Needed, 20 a year: the leg-side half of a knee generator's shin housing, which keeps dust out and the gears in mesh under 100 N of tooth force. From the knee axis (x forward, y up, z outward, mm) its back lies at z=0 on a flat bar, with M3 screws at (±21,0) and (0,−84) and 6 mm stop pins at (11.3,19.5) and (−11.3,−19.5) to z=5.2; its front meets the cover at z=9 on a head of radius 38 and an arm tapering from 74 to 38 wide at y=−245, with M2 screws at (±22.5,26.8), (±31.3,−34), (±22.4,−155) and (±16.5,−236) and 2.5 mm dowels at (±29.4,−60). It carries a 16x5 bearing at the axis, 6x4 bushes from z=1 at y=−35.2 and −56.2, a generator plate at z=9 (M2 at (±19,−73.7), dowels at (±18,−79.2)), a 30x56 board at z=4 around (−10,−122), turned 4.2° to lie along the rear wall and held by M2 screws 4 mm in from its edges, a 21x23x10.5 supercapacitor at z=4 around (−7,−163), a switch whose 2x1.5 lever slides 2 mm along the rear wall around y=−135, z=7.8, and a cable grommet in a 5 mm hole in the front wall at y=−123, z=9.

So many bosses in a shallow tray suit sintered PA12, which needs no mould at 20 a year. A print can't place gear centres well enough, though. The seam, the back and every seat are therefore milled afterwards.

Walls and floor are 1.5 mm, stiffened by ribs 1 mm thick that tie the bearing and bush bosses to the walls. The ribs stop at z = 4 mm, below the bushes' tops.

Nylon gives, so the bearing and bush seats are cut 0.06 mm under size. A 1 mm shoulder behind the bearing stops it from passing through. The stop pins' tails enter 12 mm bosses and locate the base on the bar.

All screws go into heat-set inserts, because the housing will be reopened. A lip 0.9 mm thick and 1.5 mm high laps inside the cover against dust. It is interrupted at the screws, the dowels, the switch and the grommet, which is caught in the seam. The switch lever has its own slot in the rear wall. That slot is 5 mm long and 2.45 mm high, the lever fills only 2 by 1.5 mm of it, and the other 9 mm² or so would let dust in. A shutter of 1.5 mm felt, 10 by 4.4 mm, therefore rides on the lever, which it grips with a hole of 1.8 by 1.3 mm. It fills the 1.45 mm gap between the switch and the wall, and laps the slot by at least 0.9 mm all round at both ends of the lever's travel. It is pushed over the lever before the board goes in, and lifts out with the board. The lip leaves 13 mm free for it.

The model, in CadQuery:

```python
"""Base."""

import math
import cadquery as cq

HEAD_R = 38
ARM_L, NECK_HALF, TIP_HALF = 245, 37, 19
FACE_Z = 27
WALL, SEAM_Z = 1.5, 9
LIP_T, LIP_H, PRINT_PLAY = 0.9, 1.5, 0.25  # lap of the seam
RIB_T, RIB_Z, RIB_YS = 1, 5, (-175, -205)
SCREW_INSET, BOSS_D = 3.2, 6
BEVEL_SCREWS = ((-34, 16), (-155, 12), (-236, 8))  # y, length
NOTCH_R, NOTCH_ANGLE, NOTCH_W, NOTCH_SCREW = 35, 40, 4.4, 6
DOWEL_Y = -60
DOWEL_D = 2.5
DOWEL_Z = 4
PIN_TIGHT = 0.03
NYLON_TIGHT = 0.06
INSERT_L = {2: 4, 3: 4, 4: 6}  # heat-set inserts, d + 1 across
SHORT_INSERT_L = 3
BEARING_D = 16
BEARING_W = 5
BEARING_SHOULDER_D, SHOULDER_T, BEARING_BOSS_D = 14.8, 1, 20
LEAD_IN = 0.3
STAGES = ((0.8, 72, 16, 9.3, 6), (0.5, 70, 14, 16.3, 4), (0.5, 56, 14, 5.6, 3))
BUSH_D = 6
BUSH_L = 4
BUSH_ZS = (1, 21.6)
BUSH_BOSS_D = 8.6
PLATE_SCREW_X = 19
PLATE_DOWEL_AT = (18, -5.5)
BOARD_W, BOARD_L, BOARD_T, BOARD_Y, BOARD_Z, BOARD_GAP, BOARD_INSET = 30, 56, 1.6, -123, 4, 3, 4
SWITCH_AT = (2.2, -12)
SWITCH_TRAVEL = 2
SWITCH_MID = 2.2
SHUTTER_L = 10  # a felt shutter rides on the switch's lever and keeps dust out of its slot
STORE_W = 21
STORE_T = 10.5
STORE_BED_YS = (-35, -46)
GROMMET_Y = -123
GROMMET_HOLE = 5
GROMMET_D = 8
STOP_R = 22.5
STOP_ANGLES = (60, 240)
STOP_D = 6
STOP_BOSS_D = 12
BASE_SCREWS = ((-21, 0), (21, 0), (0, -84))
SINK_BOSS_D = 7
SINK_BOSS_Z = 5.2
TAPER = math.degrees(math.atan((NECK_HALF - TIP_HALF) / ARM_L))
CENTRES = [m * (wheel + pinion) / 2 for m, wheel, pinion, *_ in STAGES]
AXES_Y = [-sum(CENTRES[: k + 1]) for k in range(3)]  # two countershafts and the generator
BASE_SEAT_D, BUSH_SEAT_D = BEARING_D - NYLON_TIGHT, BUSH_D - NYLON_TIGHT
UP = (True, True, False)


def polar(r, angle):
    return r * math.cos(math.radians(angle)), r * math.sin(math.radians(angle))


def half(y):
    return NECK_HALF + (NECK_HALF - TIP_HALF) * y / ARM_L


def pos(x, y, z=0):
    return cq.Location((x, y, z))


def turn(axis, angle):
    return cq.Location((0, 0, 0), axis, angle)


NOTCH_ANGLES = (90 - NOTCH_ANGLE, 90 + NOTCH_ANGLE)
SHELL_SCREWS = [(*polar(NOTCH_R, a), NOTCH_SCREW) for a in NOTCH_ANGLES]
SHELL_SCREWS += [(side * (half(y) - SCREW_INSET), y, length) for y, length in BEVEL_SCREWS for side in (-1, 1)]
DOWELS = [(side * (half(DOWEL_Y) - SCREW_INSET), DOWEL_Y) for side in (-1, 1)]
PLATE_HOLES = [(-PLATE_SCREW_X, 0), (PLATE_SCREW_X, 0)]
PLATE_DOWELS = [(side * PLATE_DOWEL_AT[0], PLATE_DOWEL_AT[1]) for side in (-1, 1)]
BASE_DOWELS = DOWELS + [(x, AXES_Y[2] + y) for x, y in PLATE_DOWELS]
BOARD_HOLES = [(x, side * (BOARD_L / 2 - BOARD_INSET)) for x in (BOARD_INSET, BOARD_W - BOARD_INSET) for side in (-1, 1)]
STOPS = [polar(STOP_R, a) for a in STOP_ANGLES]
BOARD = pos(-half(BOARD_Y), BOARD_Y, BOARD_Z) * turn((0, 0, 1), TAPER) * pos(BOARD_GAP, 0)
SWITCH = BOARD * pos(*SWITCH_AT, BOARD_T) * turn((0, 0, 1), -90)
GROMMET = pos(half(GROMMET_Y), GROMMET_Y, SEAM_Z) * turn((0, 0, 1), -TAPER) * turn((0, 1, 0), 90)


def at(location):
    return cq.Workplane(cq.Plane(location))


def rounds(places, d, z0, z1):
    """Cylinders along z, for bosses and holes."""
    points = [(x, y) for x, y, *_ in places]
    return cq.Workplane("XY", origin=(0, 0, z0)).pushPoints(points).circle(d / 2).extrude(z1 - z0)


def mouths(places, d, z, way=1):
    """Lead-in chamfers for holes that open at z, upward (1) or downward (-1)."""
    cones = [
        cq.Solid.makeCone(d / 2, d / 2 + LEAD_IN, LEAD_IN, cq.Vector(x, y, z - way * LEAD_IN), cq.Vector(0, 0, way))
        for x, y, *_ in places
    ]
    return cq.Workplane(obj=cq.Compound.makeCompound(cones))


def plan(inset, z0, z1):
    """The housing's outline, seen along the knee axis, filled from z0 to z1."""
    tip = inset - ARM_L
    arm = [(inset - NECK_HALF, 0), (inset - half(tip), tip), (half(tip) - inset, tip), (NECK_HALF - inset, 0)]
    level = cq.Workplane("XY", origin=(0, 0, z0))
    head = level.circle(HEAD_R - inset).extrude(z1 - z0)
    return head.union(cq.Workplane("XY", origin=(0, 0, z0)).polyline(arm).close().extrude(z1 - z0))


def wall_bosses(z0, z1):
    """Columns in the wall for the shell screws and the dowels."""
    slot_h = NOTCH_W + 2 * LIP_T + 0.6
    notches = (
        cq.Workplane("XY", origin=(0, 0, z0))
        .polarArray(NOTCH_R + NOTCH_W / 2, NOTCH_ANGLES[0], 2 * NOTCH_ANGLE, 2)
        .slot2D(NOTCH_W + slot_h, slot_h)
        .extrude(z1 - z0)
    )
    return rounds(SHELL_SCREWS[2:] + DOWELS, BOSS_D, z0, z1).union(notches).intersect(plan(WALL / 2, z0, z1))


countershafts = [(0, y) for y in AXES_Y[:2]]
plate = [(x, AXES_Y[2]) for x, _ in PLATE_HOLES]
board = [(BOARD * pos(x, y)).toTuple()[0] for x, y in BOARD_HOLES]
bush_top = BUSH_ZS[0] + BUSH_L

lip = (  # laps inside the cover
    plan(WALL + PRINT_PLAY, SEAM_Z, SEAM_Z + LIP_H)
    .union(plan(WALL / 2, SEAM_Z - LIP_T, SEAM_Z))
    .cut(plan(WALL + PRINT_PLAY + LIP_T, 0, FACE_Z))
    .cut(rounds(SHELL_SCREWS[2:] + DOWELS, BOSS_D + 2 * PRINT_PLAY + 1, SEAM_Z, FACE_Z))
    .cut(rounds(SHELL_SCREWS[:2], BOSS_D + 2 * PRINT_PLAY + 2, SEAM_Z, FACE_Z))
    .cut(at(GROMMET).box(GROMMET_D + 1, GROMMET_D + 1, GROMMET_D))
    # room for the shutter to slide
    .cut(at(SWITCH * pos(0, -BOARD_GAP - 1)).box(SHUTTER_L + SWITCH_TRAVEL + 1, 2 * BOARD_GAP, SEAM_Z, centered=UP))
)

base = (
    plan(0, 0, SEAM_Z)
    .cut(plan(WALL, WALL, WALL + SEAM_Z))
    .union(lip)
    .union(wall_bosses(WALL / 2, SEAM_Z))
)

# bosses and ribs
base = (
    base.union(rounds([(0, 0)], BEARING_BOSS_D, 0, BEARING_W + SHOULDER_T))
    .union(rounds(countershafts, BUSH_BOSS_D, 0, bush_top))
    .union(rounds(BASE_SCREWS, SINK_BOSS_D, 0, SINK_BOSS_Z))
    .union(rounds(STOPS, STOP_BOSS_D, 0, SINK_BOSS_Z))
    .union(rounds(plate, BOSS_D, 0, SEAM_Z))
    .union(rounds(BASE_DOWELS[2:], BOSS_D, 0, SEAM_Z))
    .union(rounds(board, BOSS_D - 0.5, 0, BOARD_Z))
)
for y in STORE_BED_YS:
    bed = at(BOARD * pos(BOARD_W / 2, y, -BOARD_Z))
    base = base.union(bed.box(STORE_W - STORE_T / 2, 2 * RIB_T, BOARD_Z, centered=UP))
ribs = cq.Workplane("XY").center(0, AXES_Y[1] / 2).rect(RIB_T, -AXES_Y[1]).extrude(RIB_Z - 1)
for y in (*AXES_Y[:2], *RIB_YS):
    ribs = ribs.union(cq.Workplane("XY").center(0, y).rect(2 * half(y) - WALL, RIB_T).extrude(RIB_Z - 1))
ribs = ribs.union(
    cq.Workplane("XY").polarArray(HEAD_R / 2, 0, 180, 3).rect(HEAD_R - WALL, RIB_T).extrude(RIB_Z - 1)
)
base = base.union(ribs)

# seats and holes
base = (
    base.cut(rounds([(0, 0)], BASE_SEAT_D, 0, BEARING_W))
    .cut(rounds([(0, 0)], BEARING_SHOULDER_D, BEARING_W, SEAM_Z))
    .cut(rounds(countershafts, BUSH_SEAT_D, BUSH_ZS[0], bush_top))
    .cut(rounds(SHELL_SCREWS + plate, 3, SEAM_Z - INSERT_L[2] - 1, SEAM_Z))
    .cut(rounds(board, 3, BOARD_Z - SHORT_INSERT_L, BOARD_Z))
    .cut(rounds(BASE_SCREWS, 4, 0, SINK_BOSS_Z))
    .cut(rounds(STOPS, STOP_D, 0, SINK_BOSS_Z))
    .cut(rounds(BASE_DOWELS, DOWEL_D - PIN_TIGHT, DOWEL_Z - 1, SEAM_Z))
    .cut(mouths([(0, 0)], BASE_SEAT_D, 0, -1))
    .cut(mouths(STOPS, STOP_D, 0, -1))
    .cut(mouths(countershafts, BUSH_SEAT_D, bush_top))
    .cut(mouths(BASE_DOWELS, DOWEL_D - PIN_TIGHT, SEAM_Z))
    # the grommet is caught in the seam
    .cut(at(GROMMET).cylinder(4 * WALL, GROMMET_HOLE / 2))
    # the switch lever's slot
    .cut(
        at(SWITCH * pos(0, -BOARD_GAP - 1, SWITCH_MID - 1.25))
        .box(2 * SWITCH_TRAVEL + 1, 2 * BOARD_GAP, SEAM_Z, centered=UP)
    )
)

result = base
```
